- A free-running wheel of a pool robot turns on this part; each robot has two, so 100,000 a year.
- Datum: the outer face of the wheel's hub, measured inward.
- The hub is 13 mm long with a plain 6.2 mm bore. It needs about 0.3 mm of play at each end.
- The tray's stub begins at 13.3 mm, and its 6.1 mm bore runs through to the wall's inner face at 27 mm. Behind that wall the tray is open.
- Outside the hub, a cap leaves 4.6 mm of depth.
- Worst load: the robot set down full of water on its two wheels, 50 N each, at 9 mm from the datum.
- Fitted from outside by hand; must come out again for repair.
- Chlorinated water and sand.

The bores call for a 6 mm pin. At the stub's end the 50 N act on a lever of 4.3 mm, which gives 50 × 4.3 / 21.2 = 10 MPa, so strength is no issue and corrosion picks the material: stainless 316.

A head 10 mm across and 1.8 mm high keeps the wheel on and fits under the cap. At the other end a groove, 5 mm in diameter and 0.75 mm wide, takes a standard E-clip behind the tray's wall. It starts 27.5 mm under the head. That gives the wheel its 0.3 mm at the head and leaves the clip 0.2 mm off the wall.

The pin is 30 mm long, and its end is chamfered by 0.5 mm to find the bore. At 100,000 a year it is cold headed, and the groove is rolled.

The part in build123d (millimetres):

```python
"""Axle. Origin under its head, 0.3 outside the hub's outer face; the pin runs inward along -Z."""

import math
from build123d import *

WALL = 3  # shell, tray and pod
PLAY = 0.3  # between mouldings that move or slip together
WELL_Y = 144
WHEEL_Y = 146
WHEEL_STEP = 22
AXLE_D = 6
AXLE_HEAD = (10, 1.8)
AXLE_GROOVE_D = 5
AXLE_GROOVE_W = 0.75
AXLE_HEAD_Y = WHEEL_Y + WHEEL_STEP + PLAY
AXLE_CLIP_Y = WELL_Y - WALL - 0.2
AXLE_L = AXLE_HEAD_Y - AXLE_CLIP_Y + 2.5


def tan(degrees):
    return math.tan(math.radians(degrees))


def outline(*corners):
    """A face through corners (u, v); a third number rounds that corner."""
    with BuildSketch() as face:
        Polygon(*[corner[:2] for corner in corners], align=None)
        for u, v, radius in (corner for corner in corners if len(corner) == 3):
            fillet(face.vertices().sort_by_distance((u, v, 0))[0], radius)
    return face.sketch


def turned(*corners, span=360):
    """The section (radius, height) revolved about Z; a part of a turn lies evenly about +X."""
    with BuildPart() as solid:
        with BuildSketch(Plane.XZ.rotated((0, 0, -span / 2 if span < 360 else 0))):
            add(outline(*corners))
        revolve(axis=Axis.Z, revolution_arc=span)
    return solid.part


def tube(inner_r, outer_r, root, tip, draft=0):
    grow = abs(tip - root) * tan(draft)
    return turned((inner_r - grow, root), (outer_r + grow, root), (outer_r, tip), (inner_r, tip))


radius, groove, (head_d, head_h) = AXLE_D / 2, AXLE_CLIP_Y - AXLE_HEAD_Y, AXLE_HEAD
with BuildPart() as axle:
    add(turned((0, head_h), (head_d / 2, head_h, 0.5), (head_d / 2, 0), (radius, 0, 0.25), (radius, -AXLE_L + 0.5), (radius - 0.5, -AXLE_L), (0, -AXLE_L)))
    add(tube(AXLE_GROOVE_D / 2, AXLE_D, groove, groove - AXLE_GROOVE_W), mode=Mode.SUBTRACT)

result = axle.part
```
